One motor drives two floor rollers through gears at the end of their chamber; this part houses the gears. 100,000 a year, in dust and hair.

x runs rearward, y up from the floor, z outward from the chamber's end wall. Centres x/y, with pitch diameter:
- bristle roller 5/19, 18 mm; beater 36/12.2, 12 mm. Their acetal hubs, 9 mm across, run in this part from z −2 to 2.5.
- idlers 8.65/39.68 and 30.27/29.27, 24 mm; reducer −7.06/34.64, 28.8 mm. All three turn on fixed 2 mm pins.
- motor −23/43, on the chamber's side: 10 mm boss, two M2.5 screws 16 mm apart, at 70° to x.

Module 0.6. Gears fill z 2.5 to 10.8, where the shaft ends too. A 2 mm cover steadies the pins. ST2.9 screws at −21.2/17 and 26/45.5 go through to the chamber. Stay within y 2 to 59 and, with cover, z 14.8. A jam puts up to 20 N on a mesh.

Six centres must keep their distances beside a warm motor, so the case is one moulding in glass-filled PA6, which is stiff and creeps little.

It is a tray 11.5 mm deep, just over the shaft's end; with the cover it reaches 13.5 of the 14.8 mm. Its outline wraps the gears like a belt. The wall is 1.8 mm and leaves about 0.7 mm round the teeth. The floor is 2 mm.

Each pin is pressed into a 1.98 mm hole in a boss that rises to 2.3 mm, just under its gear. An idler with two meshes can load its pin with 40 N. The idlers run low on their pins, at z 2.5 to 6.3, so the case takes about 70% and the cover the rest: 28 N on about 2 x 2 mm is 7 MPa, still little for this plastic.

The roller hubs run directly in 9.2 mm holes, whose raised collars make the bearings 2.3 mm long. This saves two bushes.

The motor screws to the floor from inside, before the gears go in. Two through-bosses let the long screws clamp cover, case and chamber together.

The model, in build123d:

```python
"""Gear case."""

import math
from build123d import *

THIN = 2
DRAFT = 0.6
LEAN = math.tan(math.radians(DRAFT))
CLEAR = 3.2
FINE = 0.6
PINION = 12
GEAR_PIN = 2
PIN_SEAT = GEAR_PIN - 0.02
LARGE_SCREWS = 16
HEAD_PIVOT = (33.5, 27)
BRISTLE_AT = (-5, 19)
BEATER_AT = (-36, 12.2)
ROLLER_MOTOR_AT = (23, 43)
SOCKET_HUB = 9
REDUCER_TEETH, IDLER_TEETH, BRISTLE_TEETH, BEATER_TEETH, IDLER_ANGLE = (48, 15), 40, 30, 20, 80
CASE_DEEP, CASE_SCREWS = 11.5, [(21.2, 17), (-26, 45.5)]  # screws as (forward, up), like the places above; in_case() turns them into x, y


def toward(point, distance, angle):
    return point[0] + distance * math.cos(math.radians(angle)), point[1] + distance * math.sin(math.radians(angle))


def heading(a, b):
    return math.degrees(math.atan2(b[1] - a[1], b[0] - a[0]))


def between(a, reach_a, b, reach_b):
    """The point at those distances from a and b, to the left of the line from a to b."""
    span = math.dist(a, b)
    return toward(a, reach_a, heading(a, b) + math.degrees(math.acos((reach_a**2 + span**2 - reach_b**2) / (2 * reach_a * span))))


def level(z):
    return Plane.XY.offset(z)


def with_draft(prism, base, amount, angle):
    sides = [face for face in prism.faces() if abs(face.normal_at().Z) < 0.5]
    return prism.draft(sides, Plane((0, 0, base), z_dir=(0, 0, math.copysign(1, amount))), angle) if angle else prism


def drafted(amount, mode=Mode.ADD, angle=DRAFT):
    """Extrudes the last sketch along z; its walls lean in by the draft."""
    prisms = extrude(amount=amount, dir=(0, 0, 1), mode=Mode.PRIVATE)
    box = prisms.bounding_box()
    add([with_draft(prism, box.min.Z if amount > 0 else box.max.Z, amount, angle) for prism in prisms.solids()], mode=mode)


def posts(points, d, z0, z1, mode=Mode.ADD, angle=DRAFT):
    """Round bosses, d across at z0, that narrow toward z1."""
    high, planes = abs(z1 - z0), [Plane((x, y, z0), (1, 0, 0), (0, 0, math.copysign(1, z1 - z0))) for x, y in points]
    tip = d / 2 - high * math.tan(math.radians(angle))
    add([Solid.make_cone(d / 2, tip, high, at) if angle else Solid.make_cylinder(d / 2, high, at) for at in planes], mode=mode)


def discs(points, d, z0, z1):
    posts(points, d, z0, z1, angle=0)


def holes(points, d, z0, z1):
    posts(points, d, z0, z1, Mode.SUBTRACT, 0)


def pilots(points, d, mouth, end):
    """Drafted holes for screws, d across at half their depth."""
    posts(points, d + abs(end - mouth) * LEAN, mouth, end, Mode.SUBTRACT)


def band(circles, grow=0):
    """The outline of a belt drawn tight round circles (x, y, radius)."""
    circles, run = [(x, y, r + grow) for x, y, r in circles], []
    for a in range(360):
        outermost = max(circles, key=lambda c: c[0] * math.cos(math.radians(a + 0.5)) + c[1] * math.sin(math.radians(a + 0.5)) + c[2])
        if [outermost] != run[-1:]:
            run.append(outermost)
    pairs = [(a, b) for a, b in zip(run, run[1:] + run[:1]) if a != b]
    leave = [heading(a, b) - math.degrees(math.acos((a[2] - b[2]) / math.dist(a[:2], b[:2]))) for a, b in pairs]
    edges = []
    for k, (a, b) in enumerate(pairs):
        sweep = (leave[k] - leave[k - 1]) % 360
        edges.append(Edge.make_three_point_arc(*(toward(a, a[2], leave[k - 1] + sweep * f) for f in (0, 0.5, 1))))
        edges.append(Edge.make_line(toward(a, a[2], leave[k]), toward(b, b[2], leave[k])))
    return Face(Wire(edges))


def in_case(point):
    return -point[0], point[1]


BRISTLE, BEATER, ROLLER_MOTOR, TRUNNION = (in_case(at) for at in (BRISTLE_AT, BEATER_AT, ROLLER_MOTOR_AT, HEAD_PIVOT))
IDLER_1 = toward(BRISTLE, FINE * (BRISTLE_TEETH + IDLER_TEETH) / 2, IDLER_ANGLE)
IDLER_2 = between(IDLER_1, FINE * IDLER_TEETH, BEATER, FINE * (IDLER_TEETH + BEATER_TEETH) / 2)
REDUCER = between(IDLER_1, FINE * (IDLER_TEETH + REDUCER_TEETH[1]) / 2, ROLLER_MOTOR, FINE * (PINION + REDUCER_TEETH[0]) / 2)
CASE_BOSSES, CASE_PINS = [in_case(at) for at in CASE_SCREWS], [REDUCER, IDLER_1, IDLER_2]
TRAIN_Z = (2.5, 6.3)
MOTOR_EARS = [toward(ROLLER_MOTOR, LARGE_SCREWS / 2, angle) for angle in (70, 250)]


def case_outline(grow=0):
    wheels = ((BRISTLE, BRISTLE_TEETH), (BEATER, BEATER_TEETH), (IDLER_1, IDLER_TEETH), (IDLER_2, IDLER_TEETH), (REDUCER, REDUCER_TEETH[0]))
    return band([*((*at, FINE * count / 2 + 3.2) for at, count in wheels), (*ROLLER_MOTOR, 14), *((*at, 4) for at in CASE_BOSSES)], grow)


with BuildPart() as case:
    with BuildSketch(level(CASE_DEEP)):
        add(case_outline())
    drafted(-CASE_DEEP)
    with BuildSketch(level(CASE_DEEP)):
        add(case_outline(-1.8))
    drafted(THIN - CASE_DEEP, Mode.SUBTRACT)
    posts(CASE_BOSSES, 6.4, THIN, CASE_DEEP)
    pilots(CASE_BOSSES, CLEAR + 0.1, CASE_DEEP, 0)
    discs(CASE_PINS, 5.4, THIN, TRAIN_Z[0] - 0.2)
    holes(CASE_PINS, PIN_SEAT, 0, CASE_DEEP)
    discs([BRISTLE, BEATER], SOCKET_HUB + 2.4, THIN, TRAIN_Z[0] - 0.2)
    holes([BRISTLE, BEATER], SOCKET_HUB + 0.2, 0, CASE_DEEP)
    holes([ROLLER_MOTOR], 10.1, 0, THIN)
    holes(MOTOR_EARS, 2.8, 0, THIN)

result = case.part
```
